A robot's camera head tilts between a servo on one side and a free bearing on the other. This part holds that bearing. 100 a year.

Datum: the tilt axis, at the outer face of a sheet-metal cheek.
- The cheek is 3 mm thick with a 24 mm bore, reamed in line with the servo's seat. It's flat to radius 23 and can be tapped.
- Bearing: 10 x 19 x 5 mm.
- The shaft comes from outside: 10 mm across from the datum to 5.8 mm out, then 12 mm across to 12 mm out, where a 25 mm head begins. The shaft may float inward by 0.8 mm.
- Load: 100 N across the axis. The servo's side takes any thrust.
- A cover leaves a radius of 30 mm free.
- The bearing mustn't work its way out toward the head.

The bearing has to share its axis with the servo, so bore and spigot are turned from 6061 bar on one centre line. The 23.96 mm spigot enters the cheek's 24 mm bore with 0.04 mm of play. It's 2.5 mm long, and so stays inside the 3 mm sheet.

The bearing is pressed in from the spigot's end, into a bore of 18.99 mm. It stops on a shoulder 5 mm out, which puts it exactly over the 10 mm part of the shaft. That shoulder also keeps it from moving toward the head. The 16 mm hole beyond it clears the 12 mm shaft by 2 mm all round.

The flange is 38 mm across and 8 mm thick. With the shaft floated fully inward, its head still stays 3.2 mm away. Three 3.4 mm holes at a radius of 15.5 mm take M3 screws into the cheek, with 4.3 mm of metal between each hole and the bearing.

CAD program (build123d, mm):

```python
"""Idler housing."""

import math
from build123d import *

UP = (0, 0, 1)


def at(x, y, z, way=UP):
    """A place whose own Z points that way."""
    return Location(Plane((x, y, z), z_dir=way))


def ring(radius, count, first=0):
    return [(radius * math.cos(a), radius * math.sin(a)) for a in (math.radians(first + 360 * k / count) for k in range(count))]


def level(points, z, way=UP):
    return [at(x, y, z, way) for x, y in points]


CLEAR = {3: 3.4, 4: 4.5, 5: 5.5, 6: 6.6, 8: 9.0}
IDLER_SCREWS, IDLER_H, CRADLE_BORE = ring(15.5, 3, 90), 8, 24  # both cheeks are reamed in line; a setting sleeve over its horn centres the servo
IDLER_HOUSING = [(CRADLE_BORE - 1, -2.5), (CRADLE_BORE - 0.04, -2), (CRADLE_BORE - 0.04, 0), (37, 0), (38, 0.5), (38, IDLER_H - 0.5), (37, IDLER_H)]
IDLER_SEAT = [(19.6, -2.5), (18.99, -2.2), (18.99, 5), (16, 5), (16, IDLER_H)]
CUT = Mode.SUBTRACT


def boss(places, d, height, mode=Mode.ADD):
    with Locations(*places):
        Cylinder(d / 2, height, align=(Align.CENTER, Align.CENTER, Align.MIN), mode=mode)


def turned(outline, mode=Mode.ADD):
    with BuildSketch(Plane.XZ) as half:
        Polygon((0, outline[0][1]), *[(d / 2, z) for d, z in outline], (0, outline[-1][1]), align=None)
    revolve(half.sketch, Axis.Z, mode=mode)


with BuildPart() as housing:
    turned(IDLER_HOUSING)
    turned(IDLER_SEAT, CUT)  # bearing 6800
    boss(level(IDLER_SCREWS, 0), CLEAR[3], IDLER_H, CUT)

result = housing.part
```
